Closes the top of a small motor's can at the hip of a walking exoskeleton, and keeps fingers and dust off the windings.

What it meets, measured from the can's rim:
- The can is 56 mm outside and 50.05 mm inside.
- Three countersunk holes for M3 × 10 screws go through the can's wall 4.5 mm below the rim, at 60, 180 and 300 degrees. The screws' tips reach in to 18 mm from the axis.
- The windings, 46 mm across, end 9 mm below the rim. The shaft ends 12 mm below it.

It carries only knocks and the grip of a hand. It must come off with a hex key. Clothing brushes past it, so no sharp edges. 200 a year are needed.

A round lid that locates in a bore is a turned part, and 6061-T6 is ample for knocks.

A 50 mm spigot centres it in the can. It is 8 mm long, which stays 1 mm clear of the windings and still leaves 2 mm of metal below the screw holes. The spigot is bored to 32 mm to save weight. The 9 mm wall that remains is tapped M3 right through, and the screws engage 7 mm of it.

Above the rim the cap is 56 mm across, flush with the can, and 4 mm high, with a 3 mm radius on its edge for passing clothes. The closed top is 3 mm thick. A small chamfer on the spigot leads it into the bore.

The part in CadQuery (millimetres):

```python
"""Motor cap."""

import cadquery as cq

CAN_D = 56
STATOR_D = 50
CAP_SPIGOT = 8
CAP_SCREWS = (60, 180, 300)

height, radius = 4, 3

result = (
    cq.Workplane("XZ")
    .moveTo(16, -CAP_SPIGOT)
    .lineTo((STATOR_D - 1) / 2, -CAP_SPIGOT)
    .lineTo(STATOR_D / 2, 0.5 - CAP_SPIGOT)
    .lineTo(STATOR_D / 2, 0)
    .lineTo(CAN_D / 2, 0)
    .lineTo(CAN_D / 2, height - radius)
    .tangentArcPoint((CAN_D / 2 - radius, height), relative=False)
    .lineTo(0, height)
    .lineTo(0, height - 3)
    .lineTo(16, height - 3)
    .close()
    .revolve(360, (0, 0, 0), (0, 1, 0))
)

screw_hole = cq.Workplane("YZ", origin=(STATOR_D / 2, 0, -4.5)).circle(3 / 2).extrude(-9.5)
for angle in CAP_SCREWS:
    result = result.cut(screw_hole.rotate((0, 0, 0), (0, 0, 1), angle))
```
